One block must hold the motor and the thrust bearings of a small screw-driven stage in line. From the stage's end face on the screw's axis, +x outwards, the stage has a channel 24 wide with its floor at z -17 and M3 screws from below at x -13 and -4, y ±7; two bearings, 17 across and 12 long together, end at x -3, pressed by a retainer with M3 screws at y ±8.5, z ±7.5; a 9 mm spacer follows, then a locknut 10 across flats at x 3 to 8, tightened by socket; a 19 mm coupling fills x 12.5 to 34.5, with set screws from below; and a NEMA 17 motor's face is at x 46. The table passes over as far as x 35, where it touches its end bumper, and up to 3 mm farther as the bumper gives, leaving z 14 and y ±25 free, and a plate lies at z -24. Thrust reaches 850 N towards the motor, torque 0.42 N m; twenty a year.

A single milled 6061-T6 piece keeps both bores on one axis. Its nose, 23.94 wide, fits the channel. The neck is 48 wide and 10.5 high to each side of the axis, so the table passes 3.5 mm above it. The motor's flange rises only from x 38, 3 mm beyond the point where the table touches its bumper; if the bumper is squeezed that far, the table's end meets the flange.

The bearing seat is 17 H7 and 14 deep, with a shoulder bored to 14. That ring, about 73 mm², takes the 850 N at 12 MPa. The pair sits 2 mm inside the nose, so the retainer's spigot can press it.

Beyond it the bore opens to 16, for a 10 mm socket on the locknut, and a narrow slot from above reaches the nut. A window 21 wide, right through the neck from x 10 to 38, gives the coupling 1 mm to each side and opens its set screws to a key.

The motor centres in a 22.05 bore. Its four screws run in above and below the neck.

The part in build123d (millimetres):

```python
"""Motor bracket."""

import math
from build123d import *

DOWN = (0, 0, -1)
LEFT = (-1, 0, 0)
RIGHT = (1, 0, 0)
NEAR = (0, -1, 0)
ON_FACE = (Align.CENTER, Align.CENTER, Align.MIN)
UNDER_FACE = (Align.CENTER, Align.CENTER, Align.MAX)


def corners(a, b):
    """The four places at plus and minus a and b."""
    return [(-a, -b), (a, -b), (a, b), (-a, b)]


PITCH = {3: 0.5, 4: 0.7, 5: 0.8}
CORE = {3: 2.5, 4: 3.3, 5: 4.2}
CLEARANCE = {3: 3.4, 4: 4.5, 5: 5.5}
COUNTERBORE = {3: 6, 4: 8, 5: 9.5}
SUNK = {3: 3.5, 4: 4.5, 5: 5.5}
RUN_OUT = 2  # pitches of drilled hole under a blind thread
POINT_ANGLE = 118
LEAD_IN = 0.3
CHANNEL_FLOOR = 7
AXIS_H = 24  # of the screw above the stage's underside
BLOCK_W = 23.94  # of the nose, in the channel
BLOCK_FOOT, BLOCK_TOP, BLOCK_TAP_DEEP = AXIS_H - CHANNEL_FLOOR, 10.5, 5.3
SHEET_TAP_DEEP = 6  # of the spare M3 hole in the neck's near side
BEARING_D = 17
BRACKET_W, NECK_L, FLANGE_T, FLANGE_H = 48, 38, 8, 42
NOSE_L, BEARING_SEAT_DEEP = 17, 14
NOSE_TAPS = [(x, y, -BLOCK_FOOT) for x in (-13, -4) for y in (-7, 7)]
WINDOW_X, WINDOW_W, WINDOW_R = 10, 21, 3.5
KEY_SLOT_X, KEY_SLOT_L, KEY_SLOT_W, KEY_SLOT_DEEP = 5.5, 26, 2.5, 7  # over the locknut
SPACER_WAY_D, COUPLING_WAY_D, COUPLING_WAY_X = 14, 20, 33
SOCKET_WAY_D, SOCKET_WAY_X = 16, 2  # room for a 10 mm socket on the locknut
PILOT_BORE, PILOT_DEEP = 22.05, 3  # NEMA 17 pilot
NECK_TAPS = [(26, -BRACKET_W / 2, 0)]
RETAINER_SCREWS, RETAINER_TAP_DEEP = corners(8.5, 7.5), 6
MOTOR_HOLES = corners(15.5, 15.5)


def on(points, way):
    return [Plane(p, z_dir=way).location for p in points]


def drilled(points, way, d, deep):
    with Locations(*on(points, way)):
        Cylinder(d / 2, deep, align=UNDER_FACE, mode=Mode.SUBTRACT)


def point_length(d):
    return d / 2 / math.tan(math.radians(POINT_ANGLE / 2))


def blind_drilled(points, way, d, deep):
    drilled(points, way, d, deep)
    with Locations(*[place * Pos(Z=-deep) for place in on(points, way)]):
        Cone(0, d / 2, point_length(d), align=UNDER_FACE, mode=Mode.SUBTRACT)


def tapped(points, way, size, deep):
    drilled(points, way, size, deep)
    blind_drilled(points, way, CORE[size], deep + RUN_OUT * PITCH[size])


def counterbored(points, way, size, through, sunk=None):
    drilled(points, way, CLEARANCE[size], through)
    drilled(points, way, COUNTERBORE[size], sunk or SUNK[size])


def seat(points, way, d, deep):
    """A fitted bore with its lead-in."""
    drilled(points, way, d, deep)
    with Locations(*on(points, way)):
        Cone(d / 2, d / 2 + LEAD_IN, LEAD_IN, align=UNDER_FACE, mode=Mode.SUBTRACT)


def block(x0, x1, width, z0, z1, y=0, mode=Mode.ADD):
    with Locations(((x0 + x1) / 2, y, z0)):
        Box(x1 - x0, width, z1 - z0, align=ON_FACE, mode=mode)


def round_x(d, x0, x1, mode=Mode.ADD):
    """A cylinder on the x axis."""
    with Locations(*on([(x0, 0, 0)], RIGHT)):
        Cylinder(d / 2, x1 - x0, align=ON_FACE, mode=mode)


face = NECK_L + FLANGE_T
with BuildPart() as bracket:
    block(-NOSE_L, 0, BLOCK_W, -BLOCK_FOOT, BLOCK_TOP)
    block(0, NECK_L, BRACKET_W, -BLOCK_TOP, BLOCK_TOP)
    block(NECK_L, face, BRACKET_W, -FLANGE_H / 2, FLANGE_H / 2)
    with BuildSketch():
        with Locations((WINDOW_X, 0)):
            RectangleRounded(NECK_L - WINDOW_X, WINDOW_W, WINDOW_R, align=(Align.MIN, Align.CENTER))
    extrude(amount=BLOCK_TOP, both=True, mode=Mode.SUBTRACT)
    with BuildSketch(Plane.XY.offset(BLOCK_TOP)):
        with Locations((KEY_SLOT_X, 0)):
            SlotOverall(KEY_SLOT_L, KEY_SLOT_W, rotation=90)
    extrude(amount=-KEY_SLOT_DEEP, mode=Mode.SUBTRACT)
    round_x(SPACER_WAY_D, -NOSE_L, face, Mode.SUBTRACT)
    round_x(SOCKET_WAY_D, SOCKET_WAY_X, face, Mode.SUBTRACT)
    round_x(COUPLING_WAY_D, COUPLING_WAY_X, face, Mode.SUBTRACT)
    seat([(-NOSE_L, 0, 0)], LEFT, BEARING_D, BEARING_SEAT_DEEP)
    seat([(face, 0, 0)], RIGHT, PILOT_BORE, PILOT_DEEP)
    counterbored([(NECK_L, y, z) for y, z in MOTOR_HOLES], LEFT, 3, FLANGE_T)
    tapped([(-NOSE_L, y, z) for y, z in RETAINER_SCREWS], LEFT, 3, RETAINER_TAP_DEEP)
    tapped(NOSE_TAPS, DOWN, 3, BLOCK_TAP_DEEP)
    tapped(NECK_TAPS, NEAR, 3, SHEET_TAP_DEEP)

result = bracket.part
```
